In a spring-closed holding brake this body carries the coil and the springs, and conducts the magnet's flux. Its datum is the face of four pads in an aluminium bell, with M5 threads at radius 62 on the diagonals and a 134.1 mm register; above that, the same width is free. A 41 mm shaft turns through the middle. The armature, a ring of 46 to 114 mm, waits 28.2 mm above the pads and must be drawn 0.2 mm against 990 N. The coil measures 63 x 89 x 19 mm, and its leads leave sideways at -35°, in a silicone bush 6.5 mm thick and 12 mm long. Six springs, 8.5 mm thick and 19 mm long as fitted, press on the armature. Three M5 screws at radius 51.5 hold the brake's far plate on 9 mm sleeves that stand on this body, and 28 N m passes to the bell. 3,000 are needed yearly.

Flux wants solid iron, and the shape is mostly round: S235, turned from a sawn ring, milled and zinc-plated.

The coil's pocket runs from 62 to 90 mm and is 21 mm deep, which leaves 2 mm over the coil, enough for 1.5 mm of potting. The inner pole, from 46 to 62 mm, needs about 1.1 T to hold 990 N. The floor below the pocket is 7 mm thick. The same flux of 1.5 mWb crosses it over π × 62 × 7 = 1,360 mm², at 1.1 T, so pole and floor match.

The outer pole is 12 mm wide, enough for 9 mm spring pockets, 18.8 mm deep, with 1.5 mm left on each side. The three threads and the leads' exit lie midway between springs. A 3 mm slit from the pole's face down to the exit hole lets the leads drop in with the coil, with no threading through. Slit and hole lie below the resin's level, so putty must close both round the leads before the potting is poured, or it runs out.

A 134 mm flange, 7 mm thick, centres the body and takes its screws.

The part in build123d (millimetres):

```python
"""Magnet body. z runs along the shaft: the pads' face lies at z = -73, and the poles face +z."""

import math
from build123d import *

LEAD_IN = 0.5  # chamfer of the poles' edges and of the leads' hole
DIAGONALS = (45, 135, 225, 315)
CLEAR = {4: 4.5, 5: 5.5, 6: 6.6}  # clearance holes
PITCH = {4: 0.7, 5: 0.8, 6: 1, 8: 1.25, 10: 1.5}
BUSH_HOLE = 6.2
BRAKE_Z, BRAKE_L, BRAKE_D, BRAKE_BORE = -73, 28, 114, 46
BRAKE_FLANGE_D = 134
BRAKE_FLANGE_T = 7
BRAKE_SCREW_R = 62
BRAKE_LEAD_IN = 1.5  # leads the flange into the bell's register
BRAKE_COIL_ID = 62
BRAKE_COIL_OD = 90
BRAKE_COIL_DEPTH = 21
BRAKE_LEAD_A, BRAKE_LEAD_Z, LEAD_SLIT = -35, -52, 3  # the coil's leads drop through a slit from the pole's face into their hole
SPRING_R = 51
SPRING_POCKET = (9, 18.8)
SPRING_ANGLES = [BRAKE_LEAD_A + 30 + 60 * i for i in range(6)]
SLEEVE_R = 51.5
SLEEVE_ANGLES = [BRAKE_LEAD_A + 60 + 120 * i for i in range(3)]
POLE_Z = BRAKE_Z + BRAKE_L
SLEEVE_TAP = (5, 11, 14)


def tan(degrees):
    return math.tan(math.radians(degrees))


def polar(r, degrees):
    return r * math.cos(math.radians(degrees)), r * math.sin(math.radians(degrees))


def at(z):
    return Plane.XY.offset(z)


def rounded(corners):
    """A flat face through corners (x, y) or (x, y, radius)."""
    face = Face(Wire.make_polygon([c[:2] for c in corners]))
    for x, y, *radius in corners:
        if radius and radius[0]:
            face = face.fillet_2d(radius[0], [face.vertices().sort_by_distance((x, y, 0))[0]])
    return face if face.normal_at().Z > 0 else -face


def spin(corners, mode=Mode.ADD):
    """Revolves a half section, given as (radius, z) or (radius, z, fillet), into the piece in hand."""
    return revolve(Plane.XZ * rounded(corners), Axis.Z, mode=mode)


def draw_out(faces, z0, z1, taper=0, mode=Mode.ADD):
    """Extrudes faces from station z0 to z1, narrowing by the taper."""
    for face in faces.faces():
        face = at(z0) * (face if (face.normal_at().Z > 0) == (z1 > z0) else -face)
        extrude(face, amount=abs(z1 - z0), taper=taper, mode=mode)


def pins(points, d, z0, z1, taper=0):
    """Cylinders, or cones if tapered, of diameter d at station z0."""
    end = d - 2 * abs(z1 - z0) * tan(taper)
    planes = [Plane((x, y, z0), z_dir=(0, 0, z1 - z0)) for x, y in points]
    return [Solid.make_cone(d / 2, end / 2, abs(z1 - z0), p) if taper else Solid.make_cylinder(d / 2, abs(z1 - z0), p) for p in planes]


def bore(points, d, z0, z1):
    add(pins(points, d, z0, z1), mode=Mode.SUBTRACT)


def drilled(d, depth):
    """A blind hole down from z = 0, with the drill's point."""
    return Solid.revolve(Plane.XZ * rounded([(0, 0), (d / 2, 0), (d / 2, -depth), (0, -depth - d / 2 * tan(20))]), 360, Axis.Z)


def tapped(planes, tap):
    """Blind tapped holes into each plane's -z: the thread at its major diameter, then the tap drill and its point."""
    d, thread, depth = tap
    hole = drilled(d - PITCH[d], depth) + pins(AXIS, d, 0, -thread)
    add([plane * hole for plane in planes], mode=Mode.SUBTRACT)


def facing(points, z, way=1):
    return [Plane((x, y, z), z_dir=(0, 0, way)) for x, y in points]


def disc(d, centre=(0, 0)):
    return Face(Wire.make_circle(d / 2, Plane((*centre, 0))))


AXIS = [(0, 0)]
BRAKE_BOLTS = [polar(BRAKE_SCREW_R, a) for a in DIAGONALS]
SPRINGS = [polar(SPRING_R, a) for a in SPRING_ANGLES]
SLEEVES = [polar(SLEEVE_R, a) for a in SLEEVE_ANGLES]

flange, outer, eye = BRAKE_FLANGE_D / 2, BRAKE_D / 2, BRAKE_BORE / 2
with BuildPart() as body:
    spin([(eye, BRAKE_Z), (flange - BRAKE_LEAD_IN, BRAKE_Z), (flange, BRAKE_Z + BRAKE_LEAD_IN), (flange, BRAKE_Z + BRAKE_FLANGE_T), (outer, BRAKE_Z + BRAKE_FLANGE_T, 0.4),
          (outer, POLE_Z - LEAD_IN), (outer - LEAD_IN, POLE_Z), (eye + LEAD_IN, POLE_Z), (eye, POLE_Z - LEAD_IN)])
    draw_out(disc(BRAKE_COIL_OD) - disc(BRAKE_COIL_ID), POLE_Z, POLE_Z - BRAKE_COIL_DEPTH, mode=Mode.SUBTRACT)
    bore(SPRINGS, SPRING_POCKET[0], POLE_Z, POLE_Z - SPRING_POCKET[1])
    bore(BRAKE_BOLTS, CLEAR[5], BRAKE_Z, BRAKE_Z + BRAKE_FLANGE_T)
    tapped(facing(SLEEVES, POLE_Z), SLEEVE_TAP)
    pole_w = (BRAKE_D - BRAKE_COIL_OD) / 2
    with Locations(Plane((*polar(outer, BRAKE_LEAD_A), BRAKE_LEAD_Z), z_dir=(*polar(1, BRAKE_LEAD_A), 0))):
        CounterSinkHole(BUSH_HOLE / 2, BUSH_HOLE / 2 + LEAD_IN, pole_w + 2, 90)
    draw_out(Face.make_rect(pole_w + 4, LEAD_SLIT, Plane((outer - pole_w / 2, 0, 0))).rotate(Axis.Z, BRAKE_LEAD_A), POLE_Z, BRAKE_LEAD_Z, mode=Mode.SUBTRACT)

result = body.part
```
